- Job: the slewing body of a robot arm. It carries two 9.6 kg motors and the swinging lower arm.
- Datum: floor z = 0, slewing axis x = y = 0, x forward.
- Below: slewing reducer, face at z = 275, 182 mm spigot 12 mm high, eight M10 screws on a 202 mm circle. Above it turns a 142.5 mm gear (z 305 to 320) with a 78 × 10 mm bearing at z = 323. A fixed 45 mm cable tube rises to z = 362 and needs a 62 × 8 mm seal.
- Slewing motor: upright at y = 90, flange at z = 360, 110 mm spigot, four M8 on 145 mm. Its 43.5 mm pinion drives the gear, and the pinion's screw reaches down to z = 291.
- Shoulder axis: along y at x = 150, z = 450. Reducer disc of 118 mm with its face at y = −58, nine M10 on 86 mm. Coaxial motor, 130 mm square, flange at y = −30, same spigot and screws.
- Two shoulder stop pins, 22 mm shanks, 100 mm from that axis, 14 kN each.
- Slewing stop dog: bolted on from below at x = −124, z = 275, with two M10 50 mm apart and a 10 mm dowel between them, 7.3 kN.
- Cable bracket and cable post: on top at z = 360, two M6 at x = −20 and 15, y = −48.
- Peak torque: 900 N m slewing, 1,400 N m shoulder.
- Yearly need: 1,500.

Two motor seats and two reducer seats must keep their places under 1,400 N m. One casting holds them all. It sits close to the slewing axis, where weight costs little torque, so stiff cast iron is right. It is sand-cast with one core and milled from four sides.

A dome of 246 mm covers the gear. Its stepped bore takes reducer spigot, gear and bearing on one centre line. A flat pad at z = 360 carries the slewing motor and the tube's seal. Under the pad the neck's corners are rounded: at the motor's two M8 holes at y = 141 their iron ends about 13 mm down, and the drill goes to 19 mm. So each hole has a cast boss round it, 16 mm wide at its root and down to z = 336, which leaves at least 3 mm of iron round thread and drill. The boss runs back along y into the neck, because the pattern is drawn that way and a plain round one would lock in the sand.

The shoulder is an upright cheek with a pocket open to the motor side, whose rim is about 9 mm thick at front and top. Its floor is 28 mm thick between the seats of motor and reducer. The nine M10 screws sit in counterbores under the motor, so both units share one axis and the screws take no extra width.

The stop pins have 40 mm bosses round their reamed holes, because each bears 14 kN. Small pads and threads serve lifting and transport. The M10 thread for the second lifting eye, on top of the cheek, has a 28 mm spot face. In one of 24 mm the eye's 25 mm collar would catch on the rim about 1 mm above the seat, and the eye couldn't be used safely.

The model, in CadQuery:

```python
"""Turret."""

import math
import cadquery as cq

X, Y, Z = cq.Vector(1, 0, 0), cq.Vector(0, 1, 0), cq.Vector(0, 0, 1)


class Holes:
    """Like holes, drilled along way from their mouths or screw seats."""

    def __init__(self, at, way, d, depth, kind="clear", sink=(), pitch=0):
        self.at = at
        self.way = way
        self.d = d
        self.depth = depth
        self.kind = kind  # or "tap" (blind), "tap through", "ream" (blind), "ream through", "spot" (a spot face)
        self.sink = sink  # counterbore above the seat: diameter, height
        self.pitch = pitch  # of a fine thread


class Bore:
    """A stepped bore, cut along way from a face: steps of (diameter, depth from the face)."""

    def __init__(self, at, way, steps, seats=(0,)):
        self.at = at
        self.way = way
        self.steps = steps
        self.seats = seats  # the steps that have a lead-in


class Mark:
    """A zero mark: a groove between two points of a face that looks along up. The two marks of an axis line up at its zero."""

    def __init__(self, start, end, up):
        self.start = start
        self.end = end
        self.up = up


class Stop:
    """A stop pin: its shank slips into a reamed seat, and its tail is screwed in until the hexagon collar bears."""

    def __init__(self, shank, thread, seat, flats, collar, stem, height):
        self.shank = shank
        self.thread = thread
        self.seat = seat  # length of shank and tail
        self.flats = flats
        self.collar = collar
        self.stem = stem
        self.height = height  # above the seat's mouth


class Motor:
    def __init__(self, frame, length, flange, spigot, spigot_h, pcd, screw, shaft, shoulder, tip):
        self.frame = frame
        self.length = length
        self.flange = flange
        self.spigot = spigot
        self.spigot_h = spigot_h
        self.pcd = pcd
        self.screw = screw
        self.shaft = shaft
        self.shoulder = shoulder
        self.tip = tip


class Reducer:
    """Heights count from the carrier's face."""

    def __init__(self, carrier, gap, body, flange_from, flange, face, spigot, length, bore):
        self.carrier = carrier
        self.gap = gap
        self.body = body
        self.flange_from = flange_from
        self.flange = flange
        self.face = face
        self.spigot = spigot
        self.length = length
        self.bore = bore


def spaced(count, first=0.0):
    return [first + 360 * k / count for k in range(count)]


def bolt_circle(centre, way, pcd, angles):
    u, v = (X, Y) if way.z else (X, Z) if way.y else (Y, Z)
    return [cq.Vector(centre) + (u * math.cos(math.radians(a)) + v * math.sin(math.radians(a))) * (pcd / 2) for a in angles]


def outlet(at, way, d, depth):
    """A grease outlet: the seat of its plug, and its drilling."""
    return Holes([at], way, 10, 9, "tap", sink=(15, 2), pitch=1), Holes([at], way, d, depth)


def stop_seat(stop, at, way, blind=False):
    """The reamed hole of a stop pin, and the thread behind it."""
    return (Holes(at, way, stop.shank, stop.seat - STOP_TAIL + LEAD_IN, "ream"),
            Holes(at, way, stop.thread, stop.seat + 2 * STOP_PITCH * blind, "tap" if blind else "tap through", pitch=STOP_PITCH))


def dowel_seat(at, way, d, depth, kind="ream"):
    """The holes that dowels are pressed into."""
    return Holes(at, way, d - TIGHT / 2, depth, kind)


def pilot_drill(d):
    """The drill that goes before a reamer."""
    return round(d - 0.2, 1) if d < 13 else d - 0.25


def mirrored(half):
    """A whole outline from the half that lies above its first axis."""
    return half + [(u, -v, *r) for u, v, *r in reversed(half) if v]


J2_OUT = 150
J2_UP = 450
DRAFT = math.tan(math.radians(1.2))
BLEND = 3  # in the corners of castings
TIGHT = 0.02  # of press fits; half of it on dowels and some bearings
LEAD_IN = 0.5
MARK_W, MARK_DEPTH = 1.5, 0.8
PITCH = {3: 0.5, 4: 0.7, 5: 0.8, 6: 1, 8: 1.25, 10: 1.5, 12: 1.75, 16: 2}
CLEAR = {3: 3.4, 4: 4.5, 5: 5.5, 6: 6.6, 8: 9, 10: 11, 16: 18}
RUN_OUT, REAM_ROOM, DRILL_POINT = 2.5, 1, 140
REDUCER_DOWEL = 6
DOG_DOWEL = 10
MOTOR_130 = Motor(130, 158, 12, 110, 5, 145, 8, 19, 10, 56)
J1_REDUCER = Reducer(176, 7, 222, 30, 222, 55, 182, 67, 61)
J2_REDUCER = Reducer(118, 10, 135, 30, 160, 45, 130, 71, 32)
SEAT = 4  # depth of each carrier in its casting
J1_CASE = (202, spaced(8, 22.5))
J2_CARRIER = (86, spaced(9, 10))
CARRIER_PIN, CASE_PIN = [30], [0]  # the angle of each reducer's two dowels on these circles
CENTRE_BEARING = (60, 78, 10)
J1_SEAL = (45, 62, 8)
STOPS = {"J1": Stop(18, 16, 47, 19, 4, 12, 30), "J2": Stop(22, 20, 50, 24, 10, 16, 40), "J3": Stop(22, 20, 46, 24, 4, 12, 30)}  # shanks and stems
STOP_TAIL = 12
STOP_PITCH = 1.5
J1_FACE = 220
STOP_RADIUS = 124
TURRET_Z, PAD_Z, J1_MOTOR_Y = J1_FACE + J1_REDUCER.face, 360, 90
TURRET_DOME = [(0, TURRET_Z), (123, TURRET_Z), (121, 303, 16), (103, 331, 26), (0, 340)]
CHEEK = [(100, 279), (152, 293, 30), (230, 394, 30), (230, 524, 8), (211, 543, 8), (88, 543, 8), (52, 497, 20), (40, 320), (60, 279)]
CHEEK_POCKET = [(108, 315, 10), (148, 315, 16), (221, 397, 22), (221, 519, 6), (207, 533, 6), (95, 533, 6), (78, 511, 6), (78, 352, 10)]
CHEEK_Y, J2_BOSS_Y, J2_MOTOR_Y = (-59, 6), -62, -30
TURRET_TAIL = [(-90, TURRET_Z + 1), (-142, TURRET_Z + 2, 1), (-142, 293, 3), (-156, 294, 3), (-156, 322, 3), (-90, 324)]
PAD_SECTION = [(-70, PAD_Z - 14), (0, PAD_Z - 17), (170, PAD_Z - 10), (170, PAD_Z + 1), (-70, PAD_Z + 1)]
DOG = mirrored([(0, 35), (14, 35), (14, 14, 3.5), (31, 9, 10), (51, 9, 1)])
DOG_PITCH = 50
EYE_X = -141
DOG_PAD = [(-95, TURRET_Z - 2), (-137, TURRET_Z - 2), (-137, 303, 5), (-95, 303)]
TURRET_BORE = Bore((0, 0, TURRET_Z), Z, [(J1_REDUCER.spigot, 13), (152, 48), (CENTRE_BEARING[1], 58.2), (70, 60), (52, 78)], (0, 2))
TURRET_SEAL = Bore((0, 0, PAD_Z), -Z, [(J1_SEAL[1], 8.5)])
J1_MOTOR_BORE = Bore((0, J1_MOTOR_Y, PAD_Z), -Z, [(MOTOR_130.spigot, 6), (48, 70)])
J2_MOTOR_BORE = Bore((J2_OUT, J2_MOTOR_Y, J2_UP), -Y, [(MOTOR_130.spigot, 6), (40, 29)])
J2_CARRIER_BORE = Bore((J2_OUT, J2_BOSS_Y, J2_UP), Y, [(J2_REDUCER.carrier, SEAT)])
TURRET_HOLES = Holes(bolt_circle(TURRET_BORE.at, Z, *J1_CASE), Z, 10, 21, "tap")
TURRET_DOWEL = dowel_seat(bolt_circle(TURRET_BORE.at, Z, J1_CASE[0], CASE_PIN), Z, REDUCER_DOWEL, 8)
DOME_HOLES = Holes(bolt_circle((0, 0, TURRET_Z + 35), Z, J1_CASE[0], [35, 145]), -Z, 10, 19, "tap", sink=(18, 26))  # for equipment, each closed by a screw
J1_MOTOR_HOLES = Holes(bolt_circle(J1_MOTOR_BORE.at, Z, MOTOR_130.pcd, spaced(4, 45)), -Z, 8, 15, "tap")
J2_MOTOR_HOLES = Holes(bolt_circle(J2_MOTOR_BORE.at, Y, MOTOR_130.pcd, spaced(4, 45)), -Y, 8, 15, "tap")
CHEEK_BOLTS = Holes(bolt_circle((J2_OUT, J2_MOTOR_Y - 17, J2_UP), Y, *J2_CARRIER), -Y, CLEAR[10], 11, sink=(18, 11))
CHEEK_DOWEL = dowel_seat(bolt_circle((J2_OUT, J2_BOSS_Y + SEAT, J2_UP), Y, J2_CARRIER[0], CARRIER_PIN), Y, REDUCER_DOWEL, 8)
J2_STOPS, J2_STOP_BOSS = stop_seat(STOPS["J2"], bolt_circle(J2_CARRIER_BORE.at, Y, 200, [209, 261]), Y, blind=True), 40
CHEEK_MARK = Mark((J2_OUT, -60, 541.8), (J2_OUT, -46, 541.8), Z)
DOG_HOLES = Holes([(-STOP_RADIUS, k * DOG_PITCH / 2, TURRET_Z) for k in (-1, 1)], Z, 10, 19, "tap")
DOG_SEAT = dowel_seat([(-STOP_RADIUS, 0, TURRET_Z)], Z, DOG_DOWEL, 12)
EYE_HOLE = Holes([(EYE_X, 0, 320)], -Z, 8, 15, "tap", sink=(22, 5))
BRACKET_HOLES = Holes([(x, -48, PAD_Z) for x in (-20, 15)], -Z, 6, 14, "tap")
FORK_HOLES = Holes([(x, 121, 291) for x in (-54, 54)], -Y, 10, 14, "tap")
FAR_FORK_HOLES = Holes([(x, -115, 291) for x in (-22, 22)], Y, 10, 14, "tap")  # the transport brackets bolt to both sides
SLING_HOLE = Holes([(192, -43, 541)], -Z, 10, 20, "tap", sink=(28, 2))  # for a second eye bolt, over the centre of gravity; its collar is 25 wide
PAD_HOLE = Holes([(-5, 156, PAD_Z - 5.5)], -Y, 4, 5, "tap")
J1_GREASE = Holes([(0, 127, 315)], -Y, 10, 15, "tap through", sink=(15, 14), pitch=1)
J1_OUTLET, J2_OUTLET = outlet((0, -114, 298), Y, 7, 39), outlet((J2_OUT + 14, -46, 541), -Z, 7, 82)


def side(y):
    """The plane of side outlines (x, z)."""
    return cq.Plane.named("XZ", (0, y, 0))


def outline(corners, plane="XY"):
    """A closed wire through corners (u, v), or (u, v, radius) where the corner is rounded."""
    bends = []
    for before, (u, v, *radius), after in zip(corners[-1:] + corners[:-1], corners, corners[1:] + corners[:1]):
        here = cq.Vector(u, v)
        a, b = (cq.Vector(*before[:2]) - here).normalized(), (cq.Vector(*after[:2]) - here).normalized()
        if radius and radius[0]:
            half = a.getAngle(b) / 2
            reach, bulge = radius[0] / math.tan(half), radius[0] / math.sin(half) - radius[0]
            bends.append([here + a * reach, here + (a + b).normalized() * bulge, here + b * reach])
        else:
            bends.append([here])
    wire = cq.Workplane(plane).moveTo(bends[0][0].x, bends[0][0].y)
    for k, bend in enumerate(bends):
        if k:
            wire = wire.lineTo(bend[0].x, bend[0].y)
        if len(bend) == 3:
            wire = wire.threePointArc((bend[1].x, bend[1].y), (bend[2].x, bend[2].y))
    return wire.close()


def inset(corners, by):
    """The outline with every side moved inward."""
    points = [cq.Vector(*c[:2]) for c in corners]
    turn = math.copysign(1, sum(a.cross(b).z for a, b in zip(points, points[1:] + points[:1])))
    moved = []
    for before, here, after, corner in zip(points[-1:] + points[:-1], points, points[1:] + points[:1], corners):
        m, n = Z.cross(here - before).normalized() * turn, Z.cross(after - here).normalized() * turn
        spot = here + (m + n) * (by / (1 + m.dot(n)))
        moved.append((spot.x, spot.y, *corner[2:]))
    return moved


def oblong(width, height, radius=0, at=(0, 0)):
    return [(at[0] + u * width / 2, at[1] + v * height / 2, radius) for u, v in ((-1, -1), (1, -1), (1, 1), (-1, 1))]


def parted(corners, parting, index):
    """A section along the pull, whose coordinate index runs with it: sides that cross the parting get their draft."""
    middle = sum(c[1 - index] for c in corners) / len(corners)
    out = []
    for a, b in zip(corners, corners[1:] + corners[:1]):
        moved = list(a)
        moved[1 - index] -= math.copysign(abs(a[index] - parting) * DRAFT, a[1 - index] - middle)
        out.append(tuple(moved))
        if (a[index] - parting) * (b[index] - parting) < 0:
            out.append((parting, a[1]) if index == 0 else (a[0], parting))
    return out


def lofted(sections):
    """A solid with straight sides between outlines."""
    return cq.Workplane(obj=cq.Solid.makeLoft([s.val() for s in sections], True))


def slab(corners, y0, y1, parting, edge=0):
    """A cast plate between two y levels, drafted away from the parting, with rounded edges."""
    widest = min(max(parting, y0), y1)
    plate = lofted([outline(inset(corners, abs(y - widest) * DRAFT), side(y)) for y in sorted({y0, widest, y1})]).clean()
    if edge:
        plate = plate.newObject([e for y in {y0, y1} - {widest} for e in level(plate, Y, y)]).fillet(edge)
    return plate


def level(body, axis, at):
    """The edges that lie flat at one level."""
    return [e for e in body.val().Edges() if all(abs(e.positionAt(t).dot(axis) - at) < 0.01 for t in (0, 0.3, 0.7))]


def block(x0, x1, y0, y1, z0, z1):
    return cq.Workplane("XY", origin=(x0, y0, z0)).box(x1 - x0, y1 - y0, z1 - z0, centered=False)


def spun(profile, at=(0, 0, 0), way=Z):
    """A profile of (radius, height) revolved about way."""
    out = cq.Vector(way.z, 0, way.y)
    return outline(profile, cq.Plane(cq.Vector(at), out, out.cross(way))).revolve(360, (0, 0, 0), (0, 1, 0))


def boss(top, way, d, height, edge=0, draft=3 * DRAFT):
    """A cast boss that widens along way from its top face; edge rounds its far end."""
    return spun([(0, 0), (d / 2, 0), (d / 2 + draft * height, height, edge), (0, height)], top, way)


def group(pieces):
    """Several pieces on one workplane."""
    return cq.Workplane().newObject([p.val() for p in pieces])


def blended(body, added, radius):
    """The body with more cast on, and the new edges where they meet rounded."""
    whole = body.union(added)
    old = [e for s in body.vals() + added.vals() for e in s.Edges()]
    joints = cq.Compound.makeCompound(whole.val().Edges()).cut(*old).Edges()
    return whole.newObject(joints).fillet(radius)


def drilled(*patterns):
    """What drills, taps and reamers take out."""
    cuts = []
    for h in patterns:
        r, pitch = h.d / 2, h.pitch or PITCH.get(h.d, 0)
        profile = [(0, -h.sink[1]), (h.sink[0] / 2, -h.sink[1]), (h.sink[0] / 2, 0), (r, 0)] if h.sink else [(0, 0), (r, 0)]
        profile.append((r, h.depth))
        if h.kind in ("tap", "ream"):
            core, end = ((h.d - pitch) / 2, h.depth + RUN_OUT * pitch) if h.kind == "tap" else (pilot_drill(h.d) / 2, h.depth + REAM_ROOM)
            profile += [(core, h.depth), (core, end), (0, end + core / math.tan(math.radians(DRILL_POINT / 2)))]
        else:
            profile.append((0, h.depth))
        cuts += [spun(profile, p, h.way) for p in h.at]
    return group(cuts)


def bored(*bores):
    """What boring takes out."""
    cuts = []
    for b in bores:
        profile, top = [(0, 0)], 0
        for k, (d, depth) in enumerate(b.steps):
            profile += ([(d / 2 + LEAD_IN, top), (d / 2, top + LEAD_IN)] if k in b.seats else [(d / 2, top)]) + [(d / 2, depth)]
            top = depth
        cuts.append(spun(profile + [(0, top)], b.at, b.way))
    return group(cuts)


def slot(start, end, up, width, height):
    """A round-ended slot between two centres on its floor."""
    along = end - start
    return cq.Workplane(cq.Plane(start + along * 0.5, along, up)).slot2D(along.Length + width, width).extrude(height)


def engraved(*marks):
    return group([slot(cq.Vector(m.start) - m.up * MARK_DEPTH, cq.Vector(m.end) - m.up * MARK_DEPTH, m.up, MARK_W, 2 * MARK_DEPTH) for m in marks])


def turret_skin():
    pad = parted([(-36, -60, 8), (31, -60, 4), (31, -30), (68, -30, 4), (68, 146, 3), (58, 156, 3), (-58, 156, 3), (-68, 146, 3), (-68, -22, 10)], 0, 1)

    def neck(nose, r):
        return parted([(-33, -59, 8), (28, -59, 4), (62, -20, 10), (62, nose, r), (-62, nose, r), (-62, -20, 10)], 0, 1)

    skin = spun(TURRET_DOME).cut(block(-60, 60, -130, -115, TURRET_Z, PAD_Z))  # a flat to clamp on
    skin = skin.union(lofted([outline(neck(nose, r), cq.Plane.named("XY", (0, 0, z)))
                              for z, nose, r in ((292, 118, 58), (312, 130, 56), (PAD_Z - 10, 151, 14))]))
    skin = skin.union(
        outline(pad, cq.Plane.named("XY", (0, 0, PAD_Z - 20))).extrude(20)
        .intersect(outline(PAD_SECTION, cq.Plane.named("YZ", (-80, 0, 0))).extrude(160))
    )
    skin = blended(skin, slab(CHEEK, *CHEEK_Y, 0, 3), BLEND)
    skin = blended(skin, slab(TURRET_TAIL, -15, 15, 0), BLEND / 2)
    skin = skin.union(boss(J2_CARRIER_BORE.at, Y, J2_REDUCER.carrier + 18, 5))
    skin = blended(skin, group([slab(oblong(22, 26, 4, (x, z)), 80, y, 0) for x, y, z in FORK_HOLES.at]), BLEND)
    skin = skin.union(group([boss(p, Y, J2_STOP_BOSS, -J2_BOSS_Y, draft=DRAFT) for p in J2_STOPS[0].at]))
    skin = skin.union(group([slab(oblong(16, 20, 4, (p.x, p.z - 14)), 100, p.y + 8, 0) for p in J1_MOTOR_HOLES.at[:2]]))  # round the two threads at the neck's rounded corners
    skin = skin.union(slab(DOG_PAD, -DOG[0][1] - 2, DOG[0][1] + 2, 0, 3).cut(block(-150, -80, -50, 50, TURRET_Z - 10, TURRET_Z)))
    return skin.union(group([slab(oblong(10, 16, 2, (30, 286)), 100, 124, 0), slab(oblong(8, 22, 2, (229, J2_UP)), -54, 0, 0)]))  # two small cast pads


def cheek_pocket(reach=140):
    """The cored recess round the J2 motor, with the lower stop's boss on its floor."""
    pocket = lofted([outline(inset(CHEEK_POCKET, -(y - J2_MOTOR_Y) * DRAFT), side(y)) for y in (J2_MOTOR_Y + 3, reach)])
    return pocket.cut(boss(J2_STOPS[0].at[1] + Y * STOPS["J2"].seat, -Y, J2_STOP_BOSS, 20))


J2_MOTOR_SEAT = oblong(MOTOR_130.frame + 4, MOTOR_130.frame + 4, 17, (J2_OUT, J2_UP))

turret = (
    turret_skin()
    .cut(cheek_pocket())
    .cut(outline(J2_MOTOR_SEAT, side(J2_MOTOR_Y)).extrude(-4))
    .cut(bored(TURRET_BORE, J2_MOTOR_BORE))
    .cut(bored(TURRET_SEAL, J1_MOTOR_BORE, J2_CARRIER_BORE))
    .cut(drilled(TURRET_HOLES, TURRET_DOWEL, DOME_HOLES, J1_MOTOR_HOLES, J2_MOTOR_HOLES, CHEEK_BOLTS, CHEEK_DOWEL, DOG_HOLES, DOG_SEAT, EYE_HOLE, SLING_HOLE,
                 BRACKET_HOLES, FORK_HOLES, FAR_FORK_HOLES, PAD_HOLE, J1_GREASE).add(engraved(CHEEK_MARK)))
)
for holes in zip(J1_OUTLET, J2_OUTLET, J2_STOPS):
    turret = turret.cut(drilled(*holes))

result = turret
```
